Nine of these contacts sit on a circuit board and receive the blades of three plug-in surge modules. That makes 180,000 a year.

Datum: the board's front face is y = 0, positive toward the module. The blade's centre is x = 0, z = 0.
- Blade: 1.21 mm thick, 8 mm wide, tinned. Its tip stops at y = 8, or at y = 9.4 on one blade of each module. It arrives through a slot 2.4 mm wide.
- Board: 1.6 mm thick, with four 2 mm plated holes at x = ±2.15, z = ±2.2.
- Room: up to y = 14.2. Along z, a barrier starts 5.3 mm from the centre on one side. The other side is free to 7 mm.

Three clips together must hold a module with 10 to 50 N. Six of the nine carry surges of 10 kA (8/20 µs); none carries more than milliamps continuously. Ambient is -25 to 60 °C.

The clip has to be spring and conductor in one piece, so I stamp it from 0.61 mm phosphor bronze and tin it. Two jaws are shaped flat, then folded face to face about a web on the free side, clear of the barrier.

The jaws stand 0.3 mm apart, so each bends 0.45 mm on the blade. As a cantilever 11.2 mm long and 7.2 mm wide it presses with about 14 N. Three clips at a friction of 0.3 then hold 3 × 2 × 14 × 0.3 = 25 N, inside the range. The contact line at y = 11.2 leaves 1.8 mm of lap even on the short blade.

A slit splits each jaw into two fingers, so a slightly twisted blade still touches on both. The tips flare to a 2.8 mm mouth, wider than the slot in front. Four tails give 4 × 1.6 × 0.61 = 3.9 mm² for the surge. They lie at the outer sides of their holes, which centres the clip. The solder there will relax with time, so the aged grip needs a test.

The part in CadQuery (millimetres):

```python
"""Socket clip. Its jaws stand 0.3 apart and close on a blade of 1.21, with two fingers each.

The board's front face is y = 0, but y runs opposite to the brief's: the jaws point to -y, the tails to +y.
"""

import cadquery as cq

TAIL_W = 1.6
CLIP_T, CLIP_R, CLIP_W, CLIP_X = 0.61, 1.3, 8, 2.4
CLIP_WEB, CLIP_WEB_H, CLIP_TAIL, CLIP_TAIL_Z = 6.2, 3, 2.8, 2.2
JAW, JAW_R, JAW_SLIT = [(CLIP_X, 0), (CLIP_X, -5.5), (0.2, -11.5), (1.65, -13.7)], 2, (0.8, 4)  # slit: width, where it starts
SIDES = (-1, 1)


def bent(path, t, r):
    """Section of a strip that is bent along this middle line."""
    points = [cq.Vector(*p) for p in path]
    ways = [(b - a).normalized() for a, b in zip(points, points[1:])]
    left, right = [], []
    for p, a, b in zip(points, ways[:1] + ways, ways + ways[-1:]):
        out = cq.Vector(0, 0, 1).cross(a + b) * (t / 2 / (1 + a.dot(b)))
        radii = (0, 0) if a is b else (r, r + t) if a.cross(b).z > 0 else (r + t, r)
        left.append(((p + out).x, (p + out).y, radii[0]))
        right.append(((p - out).x, (p - out).y, radii[1]))
    corners = right + left[::-1]

    section = cq.Sketch().polygon([c[:2] for c in corners + corners[:1]])
    for u, v, radius in corners:
        if radius:
            section = section.vertices(cq.selectors.NearestToPointSelector((u, v, 0))).fillet(radius).reset()
    return section


CLIP_PATH = [(-CLIP_X, -CLIP_W / 2), (-CLIP_X, CLIP_WEB), (CLIP_X, CLIP_WEB), (CLIP_X, -CLIP_W / 2)]

jaw = cq.Workplane("XY").placeSketch(bent(JAW, CLIP_T, JAW_R)).extrude(CLIP_W / 2, both=True)

slit_length = -JAW_SLIT[1] - (JAW[-1][1] - 1)
slit = (
    cq.Workplane("XY")
    .box(2 * CLIP_X, slit_length, JAW_SLIT[0])
    .edges("|X and >Y")
    .fillet(0.3)
    .translate((CLIP_X, -JAW_SLIT[1] - slit_length / 2, 0))
)

tails = (
    cq.Workplane("XZ")
    .pushPoints([(CLIP_X, s * CLIP_TAIL_Z) for s in SIDES])
    .rect(CLIP_T, TAIL_W)
    .extrude(-CLIP_TAIL)
)

web = cq.Workplane("XZ").placeSketch(bent(CLIP_PATH, CLIP_T, CLIP_R)).extrude(CLIP_WEB_H)

result = jaw.cut(slit).union(tails).mirror("YZ", union=True).union(web)
```
